- Holds a floating Ø318 disc on an arm. Datum: the disc's axis and the arm's top face; x runs toward the hub.
- Three spring cups: Ø32, pressed in, with a flange Ø35 x 2 on top; on Ø200 at 60°, 180° and 300°.
- Arm: from x = 86 outward, 76.3 wide with its cover. Screw holes for M5 at x = 95, 122 and 149, y = ± 28. Tubes between them, within y = ± 15.3, stand 0.7 above the datum.
- The disc's underside sinks from 12 to 6 above the datum and must land here. Under load the hub side tips about 0.9 toward it.
- Two water nuts on axes y = ± 12, between x = 32 and 86, need 28 beside them for a spanner from below.
- Room: inside a Ø298 rim, which has a gap 82 wide at the arm.
- Load: 180 N on the disc's axis. 120 a year.

The carrier joins three spring seats to a narrow arm and must stay open in the middle. That makes a kite with a window, laser cut from 10 mm 304 plate and then milled.

The window is 80 wide, which gives each nut its 28. Beside it, at the arm's end, run two beams 43 wide and 9 thick. There 180 N x 86 = 15.5 N m gives only 13 MPa, so the thickness serves stiffness.

Under the tail a pocket 78 wide and 4 deep takes the arm, which keeps the stack low. Over the tubes it is 1 deeper. The top lies 6 above the datum, where the disc lands. From x = 72 on it is 1 lower, since that side tips toward the disc.

The tail is then 5 thick, enough for six M5 threads one diameter long; aluminium would want more. Four Ø7.5 holes clamp the plate for milling.

The part in build123d (millimetres):

```python
"""Carrier. The part's z = 0 is its underside, 4 below the arm's top face; ARM_Z, ARM_SEAT and CARRIER_Z count from 11 below that face."""

import math
from build123d import *

CORNER = 5.5
REACH = 364
ARM_X = (-278, -62)
ARM_W = 74
ARM_Z = 1
ARM_THIN = 10
CHANNEL_W = 31
ARM_SEAT = ARM_Z + ARM_THIN  # the carrier lies on the arm here
CARRIER_Z, CARRIER_T, CARRIER_BEAM, CARRIER_HIP = 7, 10, 22, (110, 30)  # a kite round the springs and two hips beside the arm
CARRIER_POCKET_W, CARRIER_RELIEF = ARM_W + 4, 1  # in its underside, for the arm with its cover; deeper over the tubes
WINDOW_X, WINDOW_W = (-72, ARM_X[0] + REACH), 80  # in the carrier: 28 from a water nut's axis to the wall, for the spanner
CLAMP_HOLES, CLAMP_HOLE_D = [(x, s * y) for x, y in ((-60, 36), (50, 56)) for s in (-1, 1)], 7.5  # it is screwed down through these for milling
CARRIER_SCREWS = [(x, y) for x in (95, 122, 149) for y in (-28, 28)]
CARRIER_STEP_X, CARRIER_STEP = 72, 1  # behind the springs its top is lower, since the arm's wind-up tips the tail toward the disc
DISC_D = 318
SPRING_PCD = 200
CUP_D = 32
CUP_FLANGE_T = 2
CUP_SEAT_D = 35.5
HIGH = (Align.CENTER, Align.CENTER, Align.MAX)


def over(points, z):
    """Places on a face that looks up."""
    return [Pos(x, y, z) for x, y in points]


def circle(d, count, start=0, at=(0, 0)):
    turns = [math.radians(start + 360 * k / count) for k in range(count)]
    return [(at[0] + d / 2 * math.cos(a), at[1] + d / 2 * math.sin(a)) for a in turns]


SPRINGS = circle(SPRING_PCD, 3, 60)


def drill(d, depth):
    """A hole at each of the current places."""
    Cylinder(d / 2, depth, align=HIGH, mode=Mode.SUBTRACT)


def carrier_blank():
    kite = [*SPRINGS, (CARRIER_HIP[0], -CARRIER_HIP[1]), CARRIER_HIP]
    with BuildSketch() as blank:
        Polygon(*kite, align=None)
        offset(amount=CARRIER_BEAM)
        Rectangle(DISC_D, ARM_W, align=(Align.MIN, Align.CENTER))  # the tail on the arm
        Circle(DISC_D / 2, mode=Mode.INTERSECT)
        with BuildSketch(mode=Mode.SUBTRACT) as window:
            Polygon(*kite, align=None)
            with Locations((sum(WINDOW_X) / 2, 0)):
                Rectangle(WINDOW_X[1] - WINDOW_X[0], WINDOW_W, mode=Mode.INTERSECT)
            fillet(window.vertices(), CORNER)
        with Locations(*CLAMP_HOLES):
            Circle(CLAMP_HOLE_D / 2, mode=Mode.SUBTRACT)
    return blank.sketch


seat = ARM_SEAT - CARRIER_Z
with BuildPart() as carrier:
    extrude(carrier_blank(), CARRIER_T)
    for wide, deep in ((CARRIER_POCKET_W, seat), (CHANNEL_W, seat + CARRIER_RELIEF)):
        Box(DISC_D, wide, deep, align=(Align.MIN, Align.CENTER, Align.MIN), mode=Mode.SUBTRACT)
    with Locations((CARRIER_STEP_X, 0, CARRIER_T)):
        Box(DISC_D, DISC_D, CARRIER_STEP, align=(Align.MIN, Align.CENTER, Align.MAX), mode=Mode.SUBTRACT)
    with Locations(*over(SPRINGS, CARRIER_T)):
        drill(CUP_D, CARRIER_T)
        drill(CUP_SEAT_D, CUP_FLANGE_T)
    with Locations(*over(CARRIER_SCREWS, CARRIER_T)):
        drill(5, CARRIER_T)

result = carrier.part
```
